Two blades of poultry shears turn about this piece, which must hold them together with 0.01 mm of end play, set at the bench and later reset by the owner to take up 0.3 mm of wear. The front blade is 4 mm thick with an 8 mm bore, countersunk to 8.8 mm in front; the rear blade, also 4 mm, has an M6 thread that starts 1.2 mm behind the face where they meet, below a 6.4 mm relief, and a 3 mm high M6 nut locks against its back. A jammed bone loads the joint with 2400 N across the axis; 50,000 a year, in wet use.

If the shoulder seated, its length would fix the play, so I make it 3.7 mm long in the 4 mm blade. It never touches the rear blade, the thread sets the play at 0.01 mm for 3.6° of turn, and 0.3 mm remains for wear.

The shoulder is 7.96 mm in the 8 mm bore. It is ground in one plunge with the underside of the 11 mm head, so that the head bears squarely; a small cone at their corner sits in the blade's countersink. The screw is cold headed from 420 stainless, thread rolled and hardened to 48 HRC.

With 2400 N acting 3.15 mm from the first engaged thread, the root sees 2400 × 3.15/10.7 = 710 MPa, against a yield of about 1300 MPa. At 12.5 mm under the head, the screw passes right through the nut. A 1.6 mm slot takes a household screwdriver.

CAD program (CadQuery, mm):

```python
"""Pivot screw."""

import cadquery as cq

BLADE_T = 4
RIM_R = 0.4  # rounds the head's rim
PIVOT_HEAD_D, PIVOT_RIM, PIVOT_HEAD_H = 11, 1, 3.2
PIVOT_SLOT = (1.6, 1.8)
PIVOT_BORE, PIVOT_PLAY = 8, 0.04
TAKE_UP = 0.3
PIVOT_M, PIVOT_PITCH, PIVOT_NECK, PIVOT_L = 6, 1, 5.35, 12.5  # M6
HEAD_ROOT = 0.3


def domed(d, rim, height, shank):
    """A domed head that stands on z = 0, and a shank of (radius, z) points below it."""
    rise = height - rim
    return (
        cq.Workplane("XZ")
        .polyline([(0, shank[-1][1]), *shank[::-1], (d / 2, 0), (d / 2, rim)])
        .radiusArc((0, height), -(d**2 / 4 + rise**2) / (2 * rise))
        .close()
        .revolve(360, (0, 0, 0), (0, 1, 0))
        .edges(cq.selectors.NearestToPointSelector((0, 0, rim)))
        .fillet(RIM_R)
    )


def screw_shank(shoulder_d, shoulder_l, neck_d, m, pitch, length, root=0):
    """A shoulder, one pitch of plain neck, and the thread with its chamfer."""
    run_out, lead = -shoulder_l - pitch, 0.4 * pitch
    cone = [(shoulder_d / 2 + root, 0)] if root else []
    return [*cone, (shoulder_d / 2, -root), (shoulder_d / 2, -shoulder_l), (neck_d / 2, -shoulder_l), (neck_d / 2, run_out),
            (m / 2, run_out), (m / 2, lead - length), (m / 2 - lead, -length)]


PIVOT_SHANK = screw_shank(PIVOT_BORE - PIVOT_PLAY, BLADE_T - TAKE_UP, PIVOT_NECK, PIVOT_M, PIVOT_PITCH, PIVOT_L, HEAD_ROOT)
d = PIVOT_HEAD_D
rim = PIVOT_RIM
height = PIVOT_HEAD_H
slot = PIVOT_SLOT
shank = PIVOT_SHANK

slot_cutter = (
    cq.Workplane("XY", origin=(0, 0, height - slot[1]))
    .box(d + 1, *slot, centered=(True, True, False))
)
screw = domed(d, rim, height, shank).cut(slot_cutter)

result = screw
```
